Where a drone's leg is screwed to its skid, an M5 screw crosses the skid tube from below and would flatten it, so something inside has to take the squeeze. The tube is 16 mm outside and 13 mm inside, the screw's axis crosses the tube's axis at right angles 90 mm from the open end, and the clamp force is taken as 3 kN. The skid gets wet and muddy and is knocked at each landing; 1,200 of these supports are needed a year.

The support has to fill the tube's bore around the screw. A solid plug of 6061 does that, and it can be turned from bar in one clamping and then cross-drilled.

It is 12.8 mm in diameter, which leaves 0.1 mm all round in the 13 mm bore. That is enough to slide it in 90 mm from the end, and for the adhesive that holds it there and keeps water out of the gap.

At 20 mm long it reaches 7 mm past the screw's hole on each side. Across its middle plane it has 20 x 12.8 − 24 = 232 mm², so 3 kN makes about 13 MPa. The cross hole is 5.5 mm, which forgives a small error in turning the plug to line up with the tube's holes. One end has a 0.6 mm chamfer, so that it enters the tube easily.

The part in build123d (millimetres):

```python
"""Skid core."""

from build123d import *

CLEAR = {3: 3.4, 4: 4.5, 5: 5.5}
TUBE_D = 16
TUBE_WALL = 1.5
CORE_LENGTH, CORE_PLAY = 20, 0.2  # bonded into a tube where a screw clamps across it


def facing(origin, normal):
    """A place whose z points out of a face."""
    return Location(Plane(origin, z_dir=normal))


def half_section(*points):
    """A section of (radius, height) points, to be revolved about z."""
    with BuildSketch(Plane.XZ) as section:
        with BuildLine():
            Polyline(*points, close=True)
        make_face()
    return section.sketch


tube_d = TUBE_D

r, end = (tube_d - CORE_PLAY) / 2 - TUBE_WALL, CORE_LENGTH / 2
with BuildPart() as core:
    revolve(half_section((0, -end), (r, -end), (r, end - 0.6), (r - 0.6, end), (0, end)), Axis.Z)
    with Locations(facing((0, 0, 0), (0, 1, 0))):
        Hole(CLEAR[5] / 2)

result = core.part
```
